One end of a swinging box hangs on a turning boss through this part, which also shelters a slip ring from dust; three a year. From the outer face of the box's end wall, outward: the wall has a 32.2 mm hole and four M3 threads on a 38 mm circle, the first 45° from the brushes' side; the boss carries a slip-ring drum 25 mm across from 1 to 17 mm and a 15 × 24 × 5 bearing from 18.5 to 23.5 mm; the arm's block turns from 26 mm on. The brushes reach in from one side at 10.5 mm, 10.5 mm wide along the axis and 4 mm across it, and their holder, 7 mm wide where it stands over the hole, is screwed down by two M3 screws 18.5 mm out and 7 mm to either side. At the robot's test load the bearing passes 67 N sideways, and the other end of the box fixes the position along the axis.

The load is small; what counts is a bearing seat true to the wall's hole. The seat and a spigot for that hole are turned on one axis in 6061-T6.

A 3 mm spigot centres the hub in the wall. It is 32.16 mm across, which leaves 0.04 mm of play in the 32.2 mm hole, so the seat lies at most 0.02 mm off centre. A spigot of 31.96 mm would leave 0.24 mm, and the seat could lie 0.12 mm off. A 46 mm flange, 4 mm thick, takes four M3 screws and the brush holder's two threads. The barrel is 32 mm across, so the screw heads just pass beside it.

Its 26 mm bore leaves 0.5 mm round the slip-ring drum. A window through the side at 10.5 mm lets the brushes in. It is 12 mm long and 5 mm wide, so their holder laps it by 1 mm at each side; a round 12 mm hole would stay open for 2.5 mm at each side, where dust could reach the drum. The holder stands 0.3 mm off the barrel at its middle and 0.7 mm at its edges. Soft foam tape 1 mm thick, stuck along the window's sides and outer end before the brushes go in, fills that slit.

The 24 mm seat lies at the outer end, behind a lip of 21.5 mm bore that shields the bearing. The lip stands 0.4 mm off the bearing. The box is already located at its other end, and without this play, heat or length errors would load both bearings endways. The hub is 28 mm long with its spigot; it stands 25 mm out from the wall and clears the arm's block by 1 mm.

The part in CadQuery (millimetres):

```python
"""Far hub."""

import cadquery as cq

CLEAR = {3: 3.4, 4: 4.5, 6: 6.6}
LEAD_IN = 0.5
PILOT_PLAY = 0.02
SEAT_PRESS = 0.01  # on the diameter; the seat is this much wider than the bearing, the middle of H7, so that the bearing can slide
BOX_X = 95
FAR_BEARING = (24, 15, 5)
FAR_BEARING_X = 113.5
HUB_D = 46
WALL_HOLE_D = 32.2  # the spigot is fitted to it
BARREL_D = 32  # the screw heads pass beside it
HUB_BOLT_R = 19
FAR_HUB_L, FAR_HUB_SPIGOT, FAR_HUB_FLANGE, FAR_HUB_BORE, FAR_HUB_LIP, END_FLOAT = 25, 3, 4, 26, 21.5, 0.4
BRUSH_Z = 10.5
BRUSH_HOLE = (12, 5, 1)  # along the axis, across it, corner radius; the 7 mm brush holder covers it
BRUSH_SCREWS = [(18.5, -7), (18.5, 7)]


def far_hub_section():
    c, r, spigot, bore, seat = LEAD_IN, HUB_D / 2, WALL_HOLE_D / 2 - PILOT_PLAY, FAR_HUB_BORE / 2, (FAR_BEARING[0] + SEAT_PRESS) / 2
    mouth = FAR_BEARING_X - BOX_X
    lip = mouth + FAR_BEARING[2] + END_FLOAT
    return cq.Workplane("XZ").polyline([
        (bore + c, -FAR_HUB_SPIGOT), (spigot - c, -FAR_HUB_SPIGOT), (spigot, c - FAR_HUB_SPIGOT), (spigot, 0),
        (r, 0), (r, FAR_HUB_FLANGE - c), (r - c, FAR_HUB_FLANGE), (BARREL_D / 2, FAR_HUB_FLANGE),
        (BARREL_D / 2, FAR_HUB_L - 1), (BARREL_D / 2 - 1, FAR_HUB_L), (FAR_HUB_LIP / 2, FAR_HUB_L), (FAR_HUB_LIP / 2, lip),
        (seat, lip), (seat, mouth), (bore, mouth - 1), (bore, c - FAR_HUB_SPIGOT),
    ]).close()


brush_length, brush_width, brush_corner = BRUSH_HOLE
brush_window = (
    cq.Workplane("XY", origin=(BARREL_D / 2, 0, BRUSH_Z))
    .box(2 * (BARREL_D - FAR_HUB_BORE), brush_width, brush_length)
    .edges("|X")
    .fillet(brush_corner)
)

hub = (
    far_hub_section()
    .revolve(360, (0, 0, 0), (0, 1, 0))
    .copyWorkplane(cq.Workplane("XY", origin=(0, 0, FAR_HUB_FLANGE)))
    .polarArray(HUB_BOLT_R, 45, 360, 4)
    .hole(CLEAR[3], FAR_HUB_FLANGE)
    .pushPoints(BRUSH_SCREWS)
    .hole(3, FAR_HUB_FLANGE)
    .cut(brush_window)
)

result = hub
```
